- Carries a 2 kg camera payload under a drone; crews take it off in the field without tools.
- Datum: hull centre, x forward, z = 0 at this part's upper face.
- Hull: four bosses with M4 threads at (±36, ±56) end at z = 0.
- Leg clamps above: their screw heads come down to 0.85 mm over z = 0.
- Payload: four M3 screws on a 45 mm square, or four M4 on a 70 mm square, both about the centre.
- Payload leads leave the hull at the centre through a rubber grommet with a 26 mm flange.
- Load: 20 N hanging, and several times that on a hard landing.
- Open to rain and spray.
- 500 a year.

All the interfaces lie in one plane, so a flat disc of phenolic laminate does the job. It is drilled and routed from sheet, and it does not rust.

It is 152 mm across, which leaves 7 mm of material outside the hull's screws. Those holes are 4.5 mm, for M4 wing screws that a hand can turn. The payload holes are 3.4 and 4.5 mm on their two squares. A 30 mm hole in the middle clears the grommet's flange and lets the leads drop straight through.

The worst bending comes with the smaller payload square. Each side carries 10 N over 33.5 mm, or 335 N mm. Across the middle, less the centre hole, a 1.6 mm thickness gives 335 / 52 = 6.4 MPa. That leaves room for the landing loads. The face stays flat, so nothing touches the clamp screws above.

The part in build123d (millimetres):

```python
"""Bottom board. Here z = 0 is its lower face; the brief counts from the upper face, at z = 1.6 here."""

from build123d import *

CLEAR = {2: 2.2, 3: 3.4, 4: 4.5}  # clearance holes by screw size
BOARD_T = 1.6
WING_AT = (36, 56)
BOTTOM_D, BOTTOM_BORE_D = 152, 30
PAYLOAD_SQUARES = {3: 45, 4: 70}  # gimbal face: 4 x M3 and 4 x M4 on squares
CORNERS = [(1, 1), (-1, 1), (-1, -1), (1, -1)]
WING_SCREWS = [(sx * WING_AT[0], sy * WING_AT[1]) for sx, sy in CORNERS]

with BuildPart() as part:
    with BuildSketch():
        Circle(BOTTOM_D / 2)
        Circle(BOTTOM_BORE_D / 2, mode=Mode.SUBTRACT)
        with Locations(*WING_SCREWS):
            Circle(CLEAR[4] / 2, mode=Mode.SUBTRACT)
        for size, square in PAYLOAD_SQUARES.items():
            with GridLocations(square, square, 2, 2):
                Circle(CLEAR[size] / 2, mode=Mode.SUBTRACT)
    extrude(amount=BOARD_T)

result = part.part
```
